- Handle of a two-hand air control, with the valve inside; two per tool, 300 a year. Air 6 bar; wet hands.
- Datum: axis and rear end face.
- Ends: 2.5 mm guard, M8 screws; 4 mm dowel 12 mm off axis, opposite the lever.
- Lever: ears 28 mm apart, 7 mm radius, on a 4 mm pin at 12.5 mm, 9.2 mm off axis. It swings from 16° open to 1.3° past parallel; its tail, 8.3 mm behind the pin and 10 mm outside it, needs a stop.
- Spool, crossing at 29.5 mm: 10.94 mm head, 7.94 mm body. Its rings, for an 8 mm bore, rest 10.9 and 1.5 mm off axis on the lever's side and travel 5.4 mm inwards. Vent shuts at 2 mm, supply opens at 2.7.
- Plug: M12 × 1, 15 mm head seated 16 mm off axis, 10 × 1.5 ring.
- M5 fittings, up to 9.8 mm across, on either side.
- Pull: 300 N.

The grip is both handle and valve body, so the bores set its rear end. I turn it from 6061 aluminium, mill and ream the valve, then polish and anodise it. Bores and threads are masked.

The body is 37 mm across for 42 mm, which gives room for valve and plug, then narrows to 32.5 mm for the hand. Thirteen grooves, 1 mm deep, keep wet fingers from slipping. It is 169 mm long, with an end flange.

The 8 mm land has a cone at each end, so the spool's rings enter without being cut, and in use they cross no port. But the spool goes in from the lever's side, and its inner ring then passes the signal port, 3.5 mm off axis, once. The program leaves that port's two edges in the land sharp, and they could cut the ring: they must be rounded 0.2 mm after reaming, and the ring greased, before the spool goes in. Two flutes vent the signal past the spool's head. The plug's ring enters by a 20° lead-in from 13.2 to 12.4 mm.

The air ways go right through, so fittings can stand on either side and the other side is blanked. Flats form a 27 mm tongue for the lever's ears, and a milled seat stops its tail.

CAD program (FreeCAD, mm):

```python
"""Grip. The air ways go right through, so that the fittings can stand on either side."""

from math import cos, radians, sin, sqrt, tan

import FreeCAD as App
import Part
from FreeCAD import Vector

GRIP_TAP, AIR_TAP = (8, 1.25, 16, 18.5), (5, 0.8, 6.3, 7.6)
BODY_D, GRIP_D, GRIP_L, BODY_L, TAPER_L, FLANGE_L = 37, 32.5, 169, 42, 18, 5
RIBS, RIB_PITCH, RIB_FROM, RIB_R, RIB_DEPTH = 13, 7.5, 66, 2.5, 1
KNUCKLE_FRONT = 28
KEY_X = 12
KEY_D = 4
KEY_HOLE = 7
STRIP = 2.5
GRIP_Z = KNUCKLE_FRONT + STRIP
LEVER_AT = (-9.2, 43)
LEVER_REST = 16
LEVER_W = 22
LEVER_T = 3
LEVER_TAIL = 8.3
LEVER_DROP = 10
EAR_GAP = LEVER_W + 2 * LEVER_T
TONGUE, NOTCH_X, NOTCH_END, NOTCH_R = EAR_GAP - 1, -1, 20.5, 5.5
TAIL_SEAT = LEVER_AT[0] - LEVER_DROP * cos(radians(LEVER_REST)) + LEVER_TAIL * sin(radians(LEVER_REST))  # the flat that the lever's tail rests on
VALVE_Z, VALVE_D, LAND_TOP, LAND_LOW, LEAD_IN = 60, 8, 1.6, -9.7, 0.5  # the rings enter the land by a 30 degree cone at each end, and cross no port in use; the inner one passes the signal port once, when the spool is fitted
GUIDE_D, VENT_D = 11, 4
PLUG_THREAD, PLUG_PITCH, PLUG_TAP_END, PLUG_SEAT, PLUG_SEAL_D, PLUG_SEAL_END, PLUG_D = 12, 1, 6, 16, 12.4, 12.6, 15
PLUG_MOUTH, MOUTH_ANGLE, MOUTH_R = 13.2, 20, 0.2  # the plug's ring goes in by a lead-in with rounded edges, to ISO 3601-2, and seals below it
AIR_X, AIR_FACE, AIR_POCKET, AIR_D = (5.8, -3.5), 15, 11, 2.2  # supply and signal ports
GRIP = [(BODY_D - 1, 0), (BODY_D, 0.5), (BODY_D, BODY_L), (GRIP_D, BODY_L + TAPER_L), (GRIP_D, GRIP_L - FLANGE_L - 4), (BODY_D, GRIP_L - FLANGE_L), (BODY_D, GRIP_L - 0.5), (BODY_D - 1, GRIP_L)]

ORIGIN = Vector(0, 0, 0)
X, Y, Z = Vector(1, 0, 0), Vector(0, 1, 0), Vector(0, 0, 1)


def tapped(d, pitch, depth, drilled, point=140):
    """The room of a tapped hole that goes down from z = 0."""
    core = (d - pitch) / 2
    tip = -drilled - core * tan(radians(90 - point / 2))
    outline = [(0, tip), (core, -drilled), (core, -depth), (d / 2, -depth), (d / 2, 0), (0, 0), (0, tip)]
    return Part.Face(Part.makePolygon([Vector(x, 0, z) for x, z in outline])).revolve(ORIGIN, Z, 360)


CONE_L = LEAD_IN / tan(radians(30))
MOUTH_FOOT = PLUG_SEAT - (PLUG_MOUTH - PLUG_SEAL_D) / 2 / tan(radians(MOUTH_ANGLE))
VALVE_BORE = [(GUIDE_D, -BODY_D), (GUIDE_D, LAND_LOW), (VALVE_D + 2 * LEAD_IN, LAND_LOW), (VALVE_D, LAND_LOW + CONE_L), (VALVE_D, LAND_TOP - CONE_L), (VALVE_D + 2 * LEAD_IN, LAND_TOP),
              (PLUG_THREAD - PLUG_PITCH, LAND_TOP), (PLUG_THREAD - PLUG_PITCH, PLUG_TAP_END), (PLUG_THREAD, PLUG_TAP_END), (PLUG_THREAD, PLUG_SEAL_END),
              (PLUG_SEAL_D, PLUG_SEAL_END), (PLUG_SEAL_D, MOUTH_FOOT), (PLUG_MOUTH, PLUG_SEAT), (PLUG_D + 0.4, PLUG_SEAT), (PLUG_D + 0.4, BODY_D)]

valve = VALVE_Z - GRIP_Z

# turned body, with the ribs between round coves
rib_half = sqrt(RIB_R**2 - (RIB_R - RIB_DEPTH) ** 2)
points = [Vector(d / 2, 0, z) for d, z in GRIP]
edges = Part.makePolygon([ORIGIN] + points[:4]).Edges
last = points[3]
for k in range(RIBS):
    z = RIB_FROM + k * RIB_PITCH
    start = Vector(GRIP_D / 2, 0, z - rib_half)
    end = Vector(GRIP_D / 2, 0, z + rib_half)
    edges.append(Part.LineSegment(last, start).toShape())
    edges.append(Part.Arc(start, Vector(GRIP_D / 2 - RIB_DEPTH, 0, z), end).toShape())
    last = end
edges += Part.makePolygon([last] + points[4:] + [Vector(0, 0, GRIP_L), ORIGIN]).Edges
grip = Part.Face(Part.Wire(edges)).revolve(ORIGIN, Z, 360)

# tapped holes in both ends, and the key's hole
grip = grip.cut(tapped(*GRIP_TAP).rotated(ORIGIN, X, 180))
grip = grip.cut(tapped(*GRIP_TAP).translated(Vector(0, 0, GRIP_L)))
grip = grip.cut(Part.makeCylinder(KEY_D / 2 - 0.01, KEY_HOLE, Vector(KEY_X, 0, 0)))

# valve bore, along x
outline = [(-BODY_D, 0)] + [(x, d / 2) for d, x in VALVE_BORE] + [(BODY_D, 0), (-BODY_D, 0)]
bore = Part.Face(Part.makePolygon([Vector(x, y, valve) for x, y in outline])).revolve(Vector(0, 0, valve), X, 360)
mouth = [
    e
    for e in bore.Edges
    if isinstance(e.Curve, Part.Circle) and e.Curve.Center.x > PLUG_SEAL_END + 0.1 and e.Curve.Radius < PLUG_D / 2
]
bore = bore.makeFillet(MOUTH_R, mouth)
grip = grip.cut(bore)

vent_r = VENT_D / 2 - 0.01
for side in (1, -1):
    # flutes that vent the signal past the spool's head
    axis = Vector(0, side * GUIDE_D / 2, valve)
    bend = LAND_LOW - 1 - vent_r
    start = axis + Vector(bend, VENT_D / 2, 0)
    middle = axis + Vector(bend + vent_r * sin(radians(45)), VENT_D / 2 - vent_r + vent_r * cos(radians(45)), 0)
    end = axis + Vector(LAND_LOW - 1, VENT_D / 2 - vent_r, 0)
    edges = [Part.Arc(start, middle, end).toShape()]
    edges += Part.makePolygon(
        [end, axis + Vector(LAND_LOW - 1, 0, 0), axis + Vector(-BODY_D, 0, 0), axis + Vector(-BODY_D, VENT_D / 2, 0), start]
    ).Edges
    flute = Part.Face(Part.Wire(edges)).revolve(axis, X, 360)
    grip = grip.cut(flute)

    # room for the lever's ear
    notch_y = TONGUE / 2 if side > 0 else -TONGUE / 2 - BODY_D
    notch = Part.makeBox(BODY_D, BODY_D, BODY_D, Vector(NOTCH_X - BODY_D, notch_y, NOTCH_END - BODY_D))
    notch = notch.makeFillet(NOTCH_R, [e for e in notch.Edges if abs(e.tangentAt(e.FirstParameter).y) > 0.9])
    grip = grip.cut(notch)

    right, left = [Vector(x, side * AIR_FACE, valve) for x in AIR_X]
    out, up = X * (AIR_POCKET / 2), Z * (AIR_POCKET / 2)
    slot = Part.Wire([
        Part.Arc(right - up, right + out, right + up).toShape(),
        Part.LineSegment(right + up, left + up).toShape(),
        Part.Arc(left + up, left - out, left - up).toShape(),
        Part.LineSegment(left - up, right - up).toShape(),
    ])
    pocket = Part.Face(slot).extrude(Vector(0, side * BODY_D, 0))
    grip = grip.cut(pocket)
    for x in AIR_X:
        grip = grip.cut(tapped(*AIR_TAP).rotated(ORIGIN, X, -90 * side).translated(Vector(x, side * AIR_FACE, valve)))

# air ways
for x in AIR_X:
    grip = grip.cut(Part.makeCylinder(AIR_D / 2, 2 * AIR_FACE, Vector(x, -AIR_FACE, valve), Y))

# seat of the lever's tail, and the lever's pin
lever_z = LEVER_AT[1] - GRIP_Z
grip = grip.cut(Part.makeBox(BODY_D, BODY_D, lever_z, Vector(TAIL_SEAT - BODY_D, -BODY_D / 2, 0)))
grip = grip.cut(Part.makeCylinder(KEY_D / 2 - 0.01, 2 * BODY_D, Vector(LEVER_AT[0], -BODY_D, lever_z), Y))

result = grip.removeSplitter()
Part.show(result)
```
